This part closes either end of an acrylic tube that keeps a buoy's electronics dry at IP67 and must hold 0.7 bar from inside; measured from the tube's end face, the 114.3 mm tube has a 104.2 mm seat 20.5 mm deep, a groove for a 2.6 mm locking cord 4.5 mm in, 3 mm wide and 107 mm across, and a slot 3.175 mm wide and 4.5 mm deep, its floor 55 mm from the axis, to stop turning. Outside, a dome or a cap seals on it with six M3 screws on a 108 mm circle and a pilot of 91.8 mm; inside, four M3 studs on a 94 mm circle, the first 4 degrees from the slot, enter by 6 mm. The seals are O-rings of 94.92 x 2.62 mm, a flat blade must open it, and 40 a year are needed.

The seals need round, smooth faces, so I turn it from 6061-T6, mill the details and anodise it.

The piston is 103.95 mm across and 19.1 mm long. Two O-rings sit in grooves 3.5 mm wide with a 100 mm root; after stretching they are squeezed 18 per cent. The cord's groove has a 101.2 mm root and takes the 600 N. A third ring lies in the outer face, 2 mm deep, squeezed 24 per cent.

The bore is 92 mm for the pilot but narrows to 88 mm over the inner 12 mm. The studs' threads reach in to a radius of 45.5 mm and would break into a 92 mm bore.

The lip is 7.9 mm thick. Two tabs reach a radius of 59.5 mm: one holds the 3 mm key pin, which clears the slot's floor by 0.2 mm, and under each a 1.5 mm notch takes the blade.

One shape serves both ends.

CAD program (FreeCAD, mm):

```python
"""Flange. The tube's end lies at z = 0; x points to the key."""

import math
import FreeCAD as App
import Part
from FreeCAD import Vector

TUBE_D = 114.3
PISTON_D, PISTON_L, PISTON_LEAD, LIP_T = 103.95, 19.1, 1, 7.9
FLANGE_BORE, COLLAR_BORE, COLLAR_L = 92, 88, 12
PRY_TAB_R, PRY_TAB_W, PRY_TAB_FLANK, PRY_TAB_ROOT = 59.5, 26, 45, 3
NOTCH_W, NOTCH_DEPTH, NOTCH_FLOOR_R, NOTCH_Y, NOTCH_CORNER = 9, 1.5, 54.5, 7.5, 3.5  # for a blade under each tab
CLOCK = 49  # the pry tabs, from level
SEAL_BORE, SEAL_CORD = 94.92, 2.62  # dash 154 O-ring
SEAL_GROOVE_D, SEAL_GROOVE_W, SEAL_ZS = 100, 3.5, (-9.25, -14.35)  # a static gland: the stretched rings are squeezed 18 %
FACE_GROOVE_W, FACE_GROOVE_DEPTH = 3.4, 2
CORD_Z = -4.5
CORD_GROOVE_W = 3
CORD_GROOVE_IN = 101.2
KEY_HOLE = 2.97
KEY_R = 56.7
LID_SCREWS, LID_CIRCLE = 6, 108
ROD_COUNT, ROD_CIRCLE, ROD_TAP, ROD_CLOCK = 4, 94, 7.5, 45
EDGE = 0.5
FACE_GROOVE_R = (SEAL_BORE + SEAL_CORD) / 2
UP = Vector(0, 0, 1)


def polar(r, degrees, z=0):
    return Vector(r * math.cos(math.radians(degrees)), r * math.sin(math.radians(degrees)), z)


LID_HOLES = [polar(LID_CIRCLE / 2, (k + 0.5) * 360 / LID_SCREWS) for k in range(LID_SCREWS)]
FLANGE_ROD_HOLES = [polar(ROD_CIRCLE / 2, CLOCK - ROD_CLOCK + k * 360 / ROD_COUNT, -PISTON_L) for k in range(ROD_COUNT)]


def rims(part, r, z):
    """The round edges of radius r at height z."""
    return [
        e for e in part.Edges
        if isinstance(e.Curve, Part.Circle) and abs(e.Curve.Radius - r) < 0.01 and abs(e.Curve.Center.z - z) < 0.01
    ]


def ring(outer, inner, height, z):
    base = Vector(0, 0, z)
    return Part.makeCylinder(outer, height, base).cut(Part.makeCylinder(inner, height, base))


def lip_outline():
    x, y = math.sqrt(PRY_TAB_R**2 - PRY_TAB_W**2 / 4), PRY_TAB_W / 2
    tip = Vector(x, y, 0)
    # the root fillet touches the flank and the tube's circle
    normal = 90 - PRY_TAB_FLANK
    reach = TUBE_D / 2 + PRY_TAB_ROOT
    angle = normal - math.degrees(math.acos((tip.dot(polar(1, normal)) + PRY_TAB_ROOT) / reach))
    centre = polar(reach, angle)
    start = centre - polar(PRY_TAB_ROOT, normal)
    middle = centre - polar(PRY_TAB_ROOT, (normal + angle) / 2)
    end = polar(TUBE_D / 2, angle)

    def flip(p):
        return Vector(-p.x, p.y, 0)

    half = [
        Part.Arc(Vector(x, -y, 0), Vector(PRY_TAB_R, 0, 0), tip).toShape(),
        Part.LineSegment(tip, start).toShape(),
        Part.Arc(start, middle, end).toShape(),
        Part.Arc(end, Vector(0, TUBE_D / 2, 0), flip(end)).toShape(),
        Part.Arc(flip(end), flip(middle), flip(start)).toShape(),
        Part.LineSegment(flip(start), flip(tip)).toShape(),
    ]
    return Part.Face(Part.Wire(half + [e.rotated(Vector(0, 0, 0), UP, 180) for e in half]))


def notches():
    notch = Part.makeBox(2 * NOTCH_W, NOTCH_W, NOTCH_DEPTH, Vector(NOTCH_FLOOR_R, NOTCH_Y - NOTCH_W / 2, 0))
    notch = notch.makeFillet(NOTCH_CORNER, [e for e in notch.Edges if e.BoundBox.ZLength > NOTCH_DEPTH / 2])
    return [notch, notch.rotated(Vector(0, 0, 0), UP, 180)]


flange = Part.makeCylinder(PISTON_D / 2, PISTON_L, Vector(0, 0, -PISTON_L))
flange = flange.makeChamfer(PISTON_LEAD, rims(flange, PISTON_D / 2, -PISTON_L))
for z, width, root in [(CORD_Z, CORD_GROOVE_W, CORD_GROOVE_IN), *[(z, SEAL_GROOVE_W, SEAL_GROOVE_D) for z in SEAL_ZS]]:
    flange = flange.cut(ring(TUBE_D / 2, root / 2, width, z - width / 2))
flange = flange.fuse(lip_outline().extrude(Vector(0, 0, LIP_T))).removeSplitter()
flange = flange.cut(notches())
flange = flange.cut(Part.makeCylinder(COLLAR_BORE / 2, PISTON_L + LIP_T, Vector(0, 0, -PISTON_L)))
flange = flange.cut(Part.makeCylinder(FLANGE_BORE / 2, LIP_T + PISTON_L - COLLAR_L, Vector(0, 0, COLLAR_L - PISTON_L)))
flange = flange.makeChamfer(
    EDGE, rims(flange, FLANGE_BORE / 2, LIP_T) + rims(flange, COLLAR_BORE / 2, -PISTON_L)
)  # both mouths of the bore
flange = flange.cut(
    ring(FACE_GROOVE_R + FACE_GROOVE_W / 2, FACE_GROOVE_R - FACE_GROOVE_W / 2, FACE_GROOVE_DEPTH, LIP_T - FACE_GROOVE_DEPTH)
)
holes = [Part.makeCylinder(1.5, LIP_T, p) for p in LID_HOLES]  # M3
holes.append(Part.makeCylinder(KEY_HOLE / 2, LIP_T, Vector(KEY_R, 0, 0)))
flange = flange.cut(holes)
for p in FLANGE_ROD_HOLES:
    flange = flange.cut(Part.makeCylinder(1.5, ROD_TAP, p))  # M3
    flange = flange.cut(Part.makeCylinder(1.25, ROD_TAP + 2, p))

result = flange
Part.show(result)
```
